A balancer's rod eye hangs on a 50 mm pin in a slot of a robot's cast arm, and this part fills the gap between the eye's bearing and one wall of the slot. From the bearing's side face, the eye's opening is 82 mm across for the first 10.5 mm, and the unmachined wall follows at about 23.5 mm. The bearing's inner ring ends at about 63 mm diameter; its outer ring turns with the eye and must not be touched. There is no lasting side load. The pin is pushed in last, blind, so the part has to wait on the pin's axis by itself. 600 a year are needed.

A plain ring of 60 mm, small enough to miss the bearing's outer ring, would drop 11 mm in the eye's opening before the pin arrives. So I let the eye hold it: a rim of 81.2 mm rides in the 82 mm opening and can sag only 0.4 mm. The pin's chamfer picks it up from there. Once the pin is in, the 50.3 mm bore centres the spacer closely enough for the rim to run clear of the eye.

A rim that wide would rub on the bearing's outer ring, so the first 3 mm is a nose of 60 mm, which bears on the inner ring alone. The wall is as cast, so the end face is turned to suit each arm, to 0.2 mm less than its gap: 23.3 mm at the nominal wall. Turning only shortens it, and a spacer made at 23.3 mm would have nothing to spare for a wall that lies further out. So the spacers are made 2 mm longer, at 25.3 mm, which suits a wall up to 2 mm beyond the nominal. Turning takes off the chamfers at that end, so they are cut again. C45 tube on a lathe gives all of this in one simple piece.

The model, in CadQuery:

```python
"""Eye spacer."""

import cadquery as cq

EYE_SPACER_L = 23.3 + 2  # for the nominal gap, and stock on the end face, which is turned to suit the cast wall
bore = 82
chamfer = 0.8

spigot = cq.Workplane("XY").circle(60 / 2).extrude(3).faces("<Z").edges().chamfer(chamfer)

body = (
    cq.Workplane("XY", origin=(0, 0, 3))
    .circle((bore - 0.8) / 2)
    .extrude(EYE_SPACER_L - 3)
    .edges("%CIRCLE")
    .chamfer(chamfer)
)

result = (
    body.union(spigot)
    .faces(">Z")
    .workplane(origin=(0, 0, EYE_SPACER_L))
    .hole(50.3)
    .edges("%CIRCLE")
    .edges(cq.selectors.RadiusNthSelector(0))
    .chamfer(chamfer)
)
```
